Two screws pull the halves of a busbar current transformer together. Design the casing corner where one of them enters. Epoxy fills the casing from the back. Datum: outer corner, x along the yoke, z along the leg, y back from the front face.

- Limbs 25 mm wide, 32 mm deep.
- Next sections butt at x = 41.6 and z = 41.6, with inside rebates 1.5 mm deep that leave 1.05 mm of side wall, 1.0 mm of front.
- Two rim staples a seam: 10 x 3 x 2.2 mm, prongs 1.6 x 1 x 7 mm, 4.1 mm either side of 41.
- Screw sleeve along z at x = 5.5, y = 16: 5.85 mm over its knurl, 7 mm flange seated at z = 12. The resin takes its 1900 N.
- A cap covers it: 14.3 (x) x 12 (z) x 26.8 mm, inner edge bevelled 5.6 mm.
- The left corner, this one's mirror image, has a 14 x 22 mm label sunk in the yoke's outer face, centred at x = 28, y = 16. The two corners match.
- Core from x = 9, z = 8, y = 7.5; outer bend radius 14 mm. Coil on its former from x = 23, z = 3.
- V-0; 20,000 yearly.

A screw entry has to be open to the outside yet sealed against the pour. So the corner is a tray with a walled pocket, injection-moulded in PC-ABS V0, which can be cemented to its neighbours.

The pocket is 27 mm wide at its floor, 0.1 mm clear of the cap on each side. Its 2 mm floor has a 6 mm hole that passes the sleeve's knurl, and the 7 mm flange is cemented over it to stop resin.

The pocket's inner edge is bevelled 5.2 mm. With a square edge, the wall's corner would lie 10.3 mm from the centre of the core's 14 mm bend, so inside the steel. The bevel leaves about 0.4 mm for resin.

Pocket, hole and a 15 x 24 mm recess in the yoke's outer face all open the same way, so one slide can form them. The recess leaves about 1.2 mm of wall, the grooves for the staples' prongs about 1.07 mm, and the lips are only 1.05 mm thick at the front. Thinnest is the web between the recess, which ends at x = 35.5, 1 mm deep, and the nearest prong groove, which starts at x = 35.95, 1.1 mm below the face: about 0.47 mm, too thin to count on V-0 in PC-ABS. The recess must become 14.3 mm wide and 0.4 mm deep. That still sinks a 0.1 mm film label, and leaves 0.81 mm along x and 0.71 mm in depth, so a web of about 1.08 mm. The V-0 rating must then hold at 1.05 mm.

Lips 1.4 mm long fit the rebates. Two studs carry the core at y = 7.5.

The part in CadQuery (millimetres):

```python
"""Upper corner right."""

import math
import cadquery as cq

LIMB, DEPTH = 25, 32
WALL, FLOOR, DRAFT = 2.2, 2.1, 0.5
CORNER, OUTER_R, WINDOW_R, EDGE_R = 41, 12, 10, 1
GROOVE_W = 1.2
GROOVE_DEEP = 0.5
PANEL_INSET, PANEL_END, PANEL_DEEP = 5.1, 4, 0.5
PANEL_OUTER_R, PANEL_INNER_R, PANEL_END_R = 8, 11.5, 4
RECESS_X, RECESS_W, RECESS_L, RECESS_DEEP = 28, 15, 24, 1
KEY_L, KEY_H, PLAY = 10, 3, 0.1
PRONG_X, PRONG_W, PRONG_T, PRONG_L = 4.1, 1.6, 1, 7
LIP_L = 1.4
BUTT = GROOVE_W / 2  # trays meet at the edge of a groove
STUD_D, STUDS = 2.4, [(20, 13), (13.5, 36)]  # the core rests on these
MID = DEPTH / 2
LEAN = math.tan(math.radians(DRAFT))
POCKET_X, POCKET_Z, POCKET_W = 14.5, 12, 27
POCKET_BEVEL = 5.2
POCKET_WALL = 2
CLOSE_INSET = 5.5
SLEEVE_HOLE = 6  # in the pocket's floor; it passes the raised crests of the sleeve's knurl
CORE_W, CORE_Y = 18, 16.5


def limb_section(inset, front, length, both=False):
    """A limb's section, with its draft, extruded along x: inset from both walls, from y = front to the rim."""
    half = LIMB / 2 - inset
    narrow = half - LEAN * (DEPTH - front)
    return (
        cq.Workplane("YZ")
        .polyline([(front, -narrow), (DEPTH, -half), (DEPTH, half), (front, narrow)])
        .close()
        .extrude(length, both=both)
        .edges("|X")
        .edges("<Y")
        .fillet(EDGE_R)
    )


def rounded_block(plane, y, low, radius, length):
    """A drafted square block with round corners, its low corner at x = z = low."""
    size = 2 * CORNER
    profile = cq.Sketch().rect(size, size).vertices().fillet(radius)
    return (
        cq.Workplane(plane, origin=(low + size / 2, y, low + size / 2))
        .placeSketch(profile)
        .extrude(length, taper=DRAFT)
    )


def half_outline(inset, depth):
    """The drafted L of a corner, from the rim forward, with its legs left long."""
    grow = LEAN * DEPTH  # the window is widest at the front
    outer = rounded_block("XZ", DEPTH, inset, OUTER_R - inset, depth)
    window = rounded_block("ZX", 0, LIMB - inset - grow, WINDOW_R + inset + grow, DEPTH)
    return outer.cut(window)


def pocket_outline(grow=0, bevel=POCKET_BEVEL):
    """The cap's pocket on the ZX plane, measured from the housing's outer corner."""
    x, z = POCKET_X + grow, POCKET_Z + grow
    points = [(-WALL, -WALL), (-WALL, x), (z - bevel, x), (z, x - bevel), (z, -WALL)]
    return cq.Workplane("ZX").polyline(points).close()


def groove():
    """Cutter for the groove that runs round a limb at each seam."""
    band = limb_section(-GROOVE_DEEP, -GROOVE_DEEP, GROOVE_W, both=True).cut(
        limb_section(GROOVE_DEEP, GROOVE_DEEP, GROOVE_W, both=True)
    )
    slab = (
        cq.Workplane("ZX", origin=(0, -GROOVE_DEEP, 0))
        .rect(2 * LIMB, GROOVE_W)
        .extrude(DEPTH + 2 * GROOVE_DEEP, taper=DRAFT)
    )
    return band.intersect(slab)


def lip_end():
    """Cutter for a tray's end, with +x outward: it leaves the seam's groove, and past that a lip round the inside."""
    cutter = cq.Workplane("XY").box(
        2 * (BUTT + LIP_L), 3 * DEPTH, LIMB + WALL, centered=(False, True, True)
    )
    for wall, floor, length in (GROOVE_DEEP, GROOVE_DEEP, BUTT), (WALL / 2, FLOOR / 2, BUTT + LIP_L):
        cutter = cutter.cut(limb_section(wall, floor, length))
    return cutter.union(groove())


def key_seats():
    """Cutter for the two keys of a seam: a notch in each rim, and grooves for the prongs."""
    notch = (
        cq.Workplane("XZ")
        .center(0, WALL / 2)
        .rect(KEY_L + 2 * PLAY, 2 * WALL)
        .extrude(KEY_H)
    )
    prongs = (
        cq.Workplane("XZ", origin=(0, -KEY_H, 0))
        .pushPoints([(-PRONG_X, WALL), (PRONG_X, WALL)])
        .rect(PRONG_W + 3 * PLAY, 2 * (PRONG_T + PLAY))
        .extrude(PRONG_L + PLAY, taper=DRAFT)
    )
    seat = notch.union(prongs)
    return seat.translate((0, DEPTH, -LIMB / 2)).union(
        seat.rotate((0, 0, 0), (0, 1, 0), 180).translate((0, DEPTH, LIMB / 2))
    )


def resin_room():
    """The inside of the tray, less the walls round the cap pocket, and the core's studs."""
    grow = LEAN * DEPTH  # the lump is widest at the front
    lump = pocket_outline(
        POCKET_WALL + grow,
        POCKET_BEVEL + POCKET_WALL / 2 + (2 - math.sqrt(2)) * grow,
    ).extrude(DEPTH, taper=DRAFT)
    studs = (
        cq.Workplane("XZ", origin=(0, CORE_Y - CORE_W / 2, 0))
        .pushPoints(STUDS)
        .circle(STUD_D / 2)
        .extrude(CORE_Y - CORE_W / 2, taper=-2)
    )
    return (
        half_outline(WALL, DEPTH - FLOOR)
        .cut(lump)
        .faces("<Y")
        .edges()
        .fillet(EDGE_R)
        .cut(studs)
    )


def panel_outline(inset=0):
    """The L-shaped panel on a corner's front, inset from the outer edge of its groove."""
    near = PANEL_INSET + inset
    far = LIMB - PANEL_INSET - inset
    end = CORNER - PANEL_END - inset
    corners = [(near, near), (end, near), (end, far), (far, far), (far, end), (near, end)]
    end_r = PANEL_END_R - inset
    radii = [PANEL_OUTER_R - inset, end_r, end_r, PANEL_INNER_R + inset, end_r, end_r]
    panel = cq.Workplane("XZ").polyline(corners).close().extrude(-PANEL_DEEP)
    for (x, z), radius in zip(corners, radii):
        spot = cq.selectors.NearestToPointSelector((x, PANEL_DEEP / 2, z))
        panel = panel.edges(spot).fillet(radius)
    return panel


def corner_tray():
    """A corner about its outer edge: the yoke runs along x, the leg along z."""
    reach = 2 * (CORNER + BUTT + LIP_L)
    tray = (
        half_outline(0, DEPTH)
        .faces("<Y")
        .edges()
        .fillet(EDGE_R)
        .cut(resin_room())
        .intersect(cq.Workplane("XY").box(reach, 4 * DEPTH, reach))
    )
    for cutter in (lip_end(), key_seats()):
        tray = tray.cut(cutter.translate((CORNER, 0, LIMB / 2)))
        tray = tray.cut(
            cutter.rotate((0, 0, 0), (0, 1, 0), -90).translate((LIMB / 2, 0, CORNER))
        )
    return tray.cut(panel_outline().cut(panel_outline(GROOVE_W)))


def cap_pocket():
    """Cutter for the cap's pocket, the sleeve's hole and the label's recess."""
    height = POCKET_Z + WALL
    pocket = (
        cq.Workplane("XY", origin=(0, MID, -WALL))
        .rect(2 * (POCKET_X + LEAN * WALL), POCKET_W + 2 * LEAN * height)
        .extrude(height, taper=DRAFT)
        .intersect(pocket_outline().extrude(DEPTH))
    )
    sleeve = (
        cq.Workplane("XY", origin=(CLOSE_INSET, MID, 0))
        .circle(SLEEVE_HOLE / 2)
        .extrude(POCKET_Z + POCKET_WALL + 1)
    )
    recess = cq.Workplane("XY", origin=(RECESS_X, MID, 0)).box(RECESS_W, RECESS_L, 2 * RECESS_DEEP)
    return pocket.union(sleeve).union(recess)


def make_upper_corner_right():
    return corner_tray().cut(cap_pocket())


result = make_upper_corner_right()
```
